Each air port on a robot's forearm is an M5 thread that runs 13.5 mm through the casting, and behind it lies a valve manifold that has to be connected. Measured inward from the port's face, the manifold's top is at 15 mm, with a socket 4 mm in diameter and 6 mm deep that has its own O-ring. The first 6 mm of thread belong to the customer's fitting. Air at 5 bar passes through, and the flow wants a bore of about 2 mm. The manifold goes in from the side first, so the connection can only be made, and undone for service, through the port itself. Seven ports per robot make 7,000 a year.

The connection has to travel down the port's own thread, so it is a small tube with an M5 thread at its outer end and a smooth stem below. At 7,000 a year it is a job for a lathe with a bar feed, and free-cutting brass C360 turns and threads quickly and does not rust in moist air.

The tube is 14 mm long. It reaches from the bottom of the manifold's socket, at 21 mm, up to 7 mm below the port's face, so the customer's 6 mm of thread stay free. The stem is 3.96 mm thick and slides into the O-ring. Air at 5 bar pushes it out with only 0.5 x 12.6 = 6 N, which the thread holds easily; sealant on the thread closes the other end.

There is no room for a head. Instead the bore, which carries the air, also takes the key that screws the tube in and out. A 2 mm hexagon along its whole length would do both, but the lathe can't make it: a rotary broach this small cuts about 4 mm deep, and the tube is 14 mm long, some 10 mm too much. So the bore is a 2.05 mm drilled hole right through, with the hexagon only in the outer 3 mm, which is deep enough for the key.

CAD program (CadQuery, mm):

```python
"""Port tube. Screwed down its port with thread sealant, into the manifold's O-ring; a hexagon key in its bore takes it out again.
z = 0 is the tube's inner end, 21 mm inside the port's face, and z runs outward to that face."""

import math

import cadquery as cq

SLIP = 0.04
LEAD_IN = 0.5
PORT_TUBE = (2, 4, 14)
PORT_TUBE_THREAD = 5
PORT_TUBE_BORE, PORT_TUBE_HEXAGON = 2.05, 3  # drilled right through, just wider than the key's flats; depth of the hexagon, as a broach this small cuts only about 4

PORT_STEM = PORT_TUBE[2] - PORT_TUBE_THREAD
STEM_RADIUS = (PORT_TUBE[1] - SLIP) / 2
THREAD_RADIUS = 5 / 2
CHAMFER = 0.3
SHOULDER_CHAMFER = 0.2  # measured along the sloping shoulder and along the thread

shoulder = cq.Vector(THREAD_RADIUS - STEM_RADIUS, LEAD_IN).normalized() * SHOULDER_CHAMFER

PORT_TUBE_PROFILE = [
    (0, 0),
    (STEM_RADIUS - CHAMFER, 0),
    (STEM_RADIUS, CHAMFER),
    (STEM_RADIUS, PORT_STEM),
    (THREAD_RADIUS - shoulder.x, PORT_STEM + LEAD_IN - shoulder.y),
    (THREAD_RADIUS, PORT_STEM + LEAD_IN + SHOULDER_CHAMFER),
    (THREAD_RADIUS, PORT_TUBE[2] - CHAMFER),
    (THREAD_RADIUS - CHAMFER, PORT_TUBE[2]),
    (0, PORT_TUBE[2]),
]

tube = (
    cq.Workplane("XZ")
    .polyline(PORT_TUBE_PROFILE)
    .close()
    .revolve(360, (0, 0), (0, 1))
)

bore = cq.Workplane("XY").circle(PORT_TUBE_BORE / 2).extrude(PORT_TUBE[2])

hexagon = (
    cq.Workplane("XY")
    .workplane(offset=PORT_TUBE[2] - PORT_TUBE_HEXAGON)
    .polygon(6, PORT_TUBE[0] / math.cos(math.pi / 6))
    .extrude(PORT_TUBE_HEXAGON)
)

result = tube.cut(bore).cut(hexagon)
```
